Students change the cells of a small robot by hand. This part locks the cell holder in its bay and lets it go without tools.

Datum: rear face of the bay's 2 mm back plate at its lower edge; x toward the holder, z up; mm.

- Back plate: x = 0 to 2, z = 0 to 52, with an M3 screw at z = 26. The nut is on the rear side. A notch in the lower edge is 8.4 wide and 1.7 high.
- Holder: 52 high and 48 wide, its open side against the plate at x = 2. Its end walls are 1.5 thick and its side walls 1.2, all flush with that side. It enters and leaves from above and must be carried from below, at z = 0.5.
- Plugs on a circuit board behind the plate reach x = -4.4.
- The filled holder weighs about 55 g and must stay put when the robot is turned over.
- It locks by itself when pushed in, and a fingertip frees it.
- Yearly need: 40 pieces.

One strip can do all three jobs: carry the holder, spring, and catch it. It is 0.5 mm phosphor bronze, 8 mm wide to fit the notch and 52 mm wide at the catch, laser cut and bent at both ends. Bronze takes the 1 mm bends and still springs, where hardened steel strip would tend to crack.

The lower end turns through the notch into a ledge that reaches 2.5 mm under the holder. The strip then runs up the rear of the plate, where it is free to move back.

The top folds over by 135° and hooks 1.8 mm over the holder. Its slope faces up, so a holder pushed down moves the catch aside by itself. The filled holder's 0.5 N, pushing from below, moves it by less than 0.1 mm.

To open, the catch moves back 1.8 mm, still clear of the plugs. With 23.7 mm free above the nut that takes about 4 N, and the stress is 1.5 × 110,000 × 0.5 × 1.8 / 23.7² = 260 MPa, which hard-rolled strip stands.

The catch must also let the whole holder out. Once the top wall has passed, a catch only 8 mm wide springs into the open side, and it then hooks up to 1.8 mm behind the bottom wall. The strip therefore widens to 52 mm above z = 48, catch included, so that the catch rides on the holder's side walls all the way.

The model, in CadQuery:

```python
"""Holder clip. A ledge, an upright spring and a catch whose slope is the holder's lead-in; the brief's datum lies at x = -52.4, z = -33."""

import math
import cadquery as cq

SHEET = 2
SIDE = 52                        # height of the back plate
HALF = SIDE / 2
MID = -7                         # z of the back plate's middle
BOTTOM = MID - HALF
HEAD_L = 37
M3_CLEAR = 3.4
HOLDER_T = 13
HOLDER_L = 52
HOLDER_PLAY = 0.4                # free room in front of the holder, which lets it slide
BRACKET_X = -HEAD_L - HOLDER_PLAY - HOLDER_T - SHEET  # rear face of the back plate
CLIP_T = 0.5
CLIP_W = 8
CLIP_R = 1
LEDGE_L = 3.5
CATCH_L, CATCH_ANGLE = 2.5, 135
CATCH_W = 52                     # wider than the holder: the catch rides on its side walls, not into its open side
CATCH_FROM = 48                  # height above the plate's lower edge where the strip widens
HOLDER_TOP = BOTTOM + CLIP_T + HOLDER_L
CATCH_Z = HOLDER_TOP - CLIP_R * math.sin(math.radians(CATCH_ANGLE)) - CATCH_L * math.cos(math.radians(CATCH_ANGLE))  # where its fold starts


def end(x):
    """Plane at x, facing +x, with its origin in the middle of the back plate."""
    return cq.Plane(origin=(x, 0, MID), xDir=(0, 1, 0), normal=(1, 0, 0))


outer_r, x = CLIP_R + CLIP_T, BRACKET_X + CLIP_R  # x of both folds' centres
fold_end = (
    x - outer_r * math.cos(math.radians(CATCH_ANGLE)),
    CATCH_Z + outer_r * math.sin(math.radians(CATCH_ANGLE)),
)

clip = (
    cq.Workplane("XZ")
    .moveTo(x + LEDGE_L, BOTTOM)
    .lineTo(x, BOTTOM)
    .tangentArcPoint((x - outer_r, BOTTOM + outer_r), relative=False)
    .lineTo(x - outer_r, CATCH_Z)
    .tangentArcPoint(fold_end, relative=False)
    .polarLine(CATCH_L, 90 - CATCH_ANGLE)
    .polarLine(CLIP_T, -CATCH_ANGLE)
    .polarLine(CATCH_L, 270 - CATCH_ANGLE)
    .tangentArcPoint((BRACKET_X, CATCH_Z), relative=False)
    .lineTo(BRACKET_X, BOTTOM + outer_r)
    .tangentArcPoint((x, BOTTOM + CLIP_T), relative=False)
    .lineTo(x + LEDGE_L, BOTTOM + CLIP_T)
    .close()
    .extrude(CATCH_W / 2, both=True)
)

# below the catch, the strip fits the notch
sides = (
    cq.Workplane("XY", origin=(BRACKET_X, 0, BOTTOM))
    .rarray(1, CLIP_W + CATCH_W, 1, 2)
    .box(SIDE, CATCH_W, 2 * CATCH_FROM)
)
screw_hole = cq.Workplane(end(BRACKET_X)).circle(M3_CLEAR / 2).extrude(-CLIP_T)

result = clip.cut(sides).cut(screw_hole)
```
